Design the right-hand outer cover of a benchtop instrument. It hides the chassis, comes off for service with few screws and must be earthed. It is wiped with 70% ethanol. Output is 600 a year.

Datum: the side frame's outer face, the rear panel's outer face and the base plate's underside.
- The skin stands 9 outside the frame, flush with a front moulding that ends 302 forward of the rear panel.
- The top cover's lower edge is 285 up as far as 170 forward, then slopes up to 310 for a recess. Leave an even 6 mm groove to the moulding and to the lower stretch, and keep this cover's top edge level under the recess.
- The frame, 2 thick, has a slot 9 long and 17 high, centred 292 forward and 264 up.
- Rear panel: M4 nuts 14 inboard, 34 and 249 up. Its side flange, 2 thick, lies on the frame's outer face and reaches 22 forward.
- Base: M4 threads from below, 8 inboard, 139 and 269 forward.
- The rear foot occupies 2 to 92 forward under the base.

A moulded panel this size would need a large tool for 600 a year, so the cover is 1 mm DC01, laser-cut, folded and powder-coated.

The frame's slot can replace the front screws. A 16 mm wide hook grows from the front flange, passes the slot and turns forward. Sliding the cover 6.5 mm forward puts the hook 5.5 mm behind the wall, with 0.5 mm clearance in bare metal. Powder, about 0.07 mm thick on the hook and on the flange's edge, leaves 0.36 mm of this; of 0.2 mm it would leave 0.06 mm, less than folding can hold. Four M4 screws then hold the rear and underside.

Front and top flanges are 9 deep, so they reach the frame and close the grooves. At that depth the top flange must stop 29 short of the rear panel's face, to pass that panel's side flange as the cover slides. If it ended there, the skin's edge would lie 2 lower, and the groove would widen and stand open. So the top flange runs on to 2 from that face, only 6.5 deep over this stretch, which clears the side flange by 0.5. The top cover is 2 short there too, with its edge 287 up: its designer is asked to bring the skin down to 285, or the groove stays 8 wide. The rear flange is 30 wide and the lower one 25, to cover their screws. The lower flange is only 170 long, which keeps it off the feet.

Paint insulates, so one rear screw takes a toothed washer that cuts through to the steel.

CAD program (FreeCAD, mm):

```python
"""Right cover.

The brief's datum faces lie at x = 180 (side frame), y = 439 (rear panel) and z = 16 (base plate); forward is -y, inboard -x.
"""

import math

import FreeCAD as App
import Part
from FreeCAD import Vector

NX = Vector(-1, 0, 0)
PY = Vector(0, 1, 0)
NY = Vector(0, -1, 0)
PZ = Vector(0, 0, 1)
NZ = Vector(0, 0, -1)
CLEAR4 = 4.5
DEPTH = 440
RIGHT = 189
FLOOR = 16
WAIST = 295
GROOVE = 6
HOOD = 137                              # depth of the front mouldings
SEAM = HOOD + GROOVE                    # front edge of the covers
SKIN = 1
SHEET = 2
HOOK = 6
HOOK_W = 16
HOOK_Z = (280, 410)
INSET = 7
CH_R = RIGHT - INSET


def spots(points, way):
    """Places whose z axis points along way, as a screw's does toward its head."""
    return [App.Placement(Vector(*point), App.Rotation(PZ, way)) for point in points]


RIGHT_UNDER = spots([(RIGHT - 17, y, FLOOR - SKIN) for y in (170, 300)], NZ)
RIGHT_REAR = spots([(RIGHT - 23, DEPTH, z) for z in (50, 265)], PY)


def drill(shape, places, d, depth):
    hole = Part.makeCylinder(d / 2, depth, Vector(0, 0, -depth))
    return shape.cut([hole.transformed(place.toMatrix()) for place in places])


def flange(start, end, out, up, reach, t):
    """A leg bent toward up, inside radius t, on a sheet that runs toward out; start to end is the outside corner."""
    def at(x, y):
        return start + out * x + up * y

    def bend(r):
        return at(-2 * t + r * math.sqrt(0.5), 2 * t - r * math.sqrt(0.5))

    section = Part.Wire([
        Part.Arc(at(-2 * t, 0), bend(2 * t), at(0, 2 * t)).toShape(),
        Part.LineSegment(at(0, 2 * t), at(0, reach)).toShape(),
        Part.LineSegment(at(0, reach), at(-t, reach)).toShape(),
        Part.LineSegment(at(-t, reach), at(-t, 2 * t)).toShape(),
        Part.Arc(at(-t, 2 * t), bend(t), at(-2 * t, t)).toShape(),
        Part.LineSegment(at(-2 * t, t), at(-2 * t, 0)).toShape(),
    ])
    return Part.Face(section).extrude(end - start)


def hooks(points, inward, depth):
    """Tabs of a front flange that pass through the chassis, whose far face is at depth, and slide forward behind it."""
    half, drop = inward.cross(PY) * (HOOK_W / 2), depth + 0.5       # room for powder and folding
    tabs = []
    for point in points:
        knee = point + inward * (drop + SKIN) + Vector(0, SKIN, 0)
        tabs.append(flange(point - half, point + half, NY, inward, drop - SKIN, SKIN))
        tabs.append(flange(knee - half, knee + half, inward, NY, HOOK + SKIN, SKIN))
    return tabs


t, b, side, low = SKIN, 2 * SKIN, RIGHT - CH_R + SHEET, FLOOR - SKIN
cover = Part.makeBox(t, DEPTH - SEAM - 2 * b, WAIST - low - 2 * b, Vector(RIGHT - t, SEAM + b, low + b))
cover = cover.multiFuse([
    flange(Vector(RIGHT, SEAM, FLOOR + 4), Vector(RIGHT, SEAM, WAIST - b - 1), NY, NX, side, t),
    *hooks([Vector(RIGHT, SEAM, HOOK_Z[0])], NX, side + SHEET),
    flange(Vector(RIGHT, SEAM + b + 1, WAIST), Vector(RIGHT, 410, WAIST), PZ, NX, side, t),
    flange(Vector(RIGHT, 410, WAIST), Vector(RIGHT, DEPTH - b - 1, WAIST), PZ, NX, side - SHEET - 0.5, t),      # clears the rear panel's side flange
    flange(Vector(RIGHT, 150, low), Vector(RIGHT, 320, low), NZ, NX, 25, t),
    flange(Vector(RIGHT, DEPTH, low + b), Vector(RIGHT, DEPTH, WAIST - b), PY, NX, 30, t),
]).removeSplitter()
cover = drill(cover, RIGHT_UNDER + RIGHT_REAR, CLEAR4, t)

result = cover
Part.show(result)
```
